A frame surrounds the loading door of our wafer coating machine. This job is its left upright.

It stands on the table, flush with the table's left and front edges. A stainless header, 40 mm deep, lies across its top with the underside 744 mm above the table. A stainless sill, 40 mm high and 40 mm deep, lies on the table and butts against the upright's inner side; we cut the sill to suit your width. The header and sill hold the upright, and the table itself does not. The sill is screwed to the table; the header is held only by this upright and its fellow on the right.

When the door swings, a switch flag on its edge passes 44 mm from the table's left edge, so stay inside that. The upright carries nothing in service, but somebody may lean on it sideways: take 200 N at mid-height. Operators see it all day in a clean room. Ten a year.

A straight upright between two given levels needs only a length of tube, sawn square at 744 mm. Stainless steel 304 welds to the header and sill without a change of metal, and needs no paint in a clean room.

The section is 20 x 40 mm. The 40 mm depth makes it flush with the header and sill at front and back. The 20 mm width leaves 24 mm to the door's flag.

A 2 mm wall is enough. The header can sway with the uprights, so we take the tube as standing on its foot alone: it sees 200 × 372 = 74 N·m from a person leaning on it. Its section modulus in the weak direction is (40 × 20³ − 36 × 16³) / 120 = 1,440 mm³, a little less for the rounded corners, which gives about 54 MPa. The steel yields at about 200 MPa.

It has no holes. The header covers the upper end and the table the lower one.

The part in build123d (millimetres):

```python
"""Left jamb. Origin in the middle of its foot, 10 from the table's left edge and 20 from its front edge."""

from build123d import *

FRAME_TOP = 820
TABLE_T = 16
TABLE_TOP = FRAME_TOP + TABLE_T
JAMB_W = 20
SURROUND_DEEP = 40
SURROUND_WALL = 2
SURROUND_TOP = 1600
ADD, CUT = Mode.ADD, Mode.SUBTRACT
MIDDLE = [(0, 0)]
WAY = {"X": (1, 0, 0), "Y": (0, 1, 0), "Z": (0, 0, 1)}


def plane(axis, level):
    return {"X": Plane.YZ.offset(level), "Y": Plane.XZ.offset(-level), "Z": Plane.XY.offset(level)}[axis]


def pad(w, h, start, end, at=MIDDLE, axis="Z", r=0, mode=ADD):
    with BuildSketch(plane(axis, start)) as sketch:
        with Locations(*at):
            if 2 * r == min(w, h):
                SlotOverall(max(w, h), min(w, h), rotation=0 if w > h else 90)
            elif r:
                RectangleRounded(w, h, r)
            else:
                Rectangle(w, h)
    extrude(sketch.sketch, end - start, dir=WAY[axis], mode=mode)


def pocket(w, h, start, end, at=MIDDLE, axis="Z", r=0):
    pad(w, h, start, end, at, axis, r, CUT)


def box_tube(w, h, wall, start, end, axis="Z"):
    pad(w, h, start, end, axis=axis, r=1.5 * wall)
    pocket(w - 2 * wall, h - 2 * wall, start, end, axis=axis, r=wall / 2)


w = JAMB_W
h = SURROUND_DEEP
wall = SURROUND_WALL
length = SURROUND_TOP - JAMB_W - TABLE_TOP

with BuildPart() as part:
    box_tube(w, h, wall, 0, length)

result = part.part
```
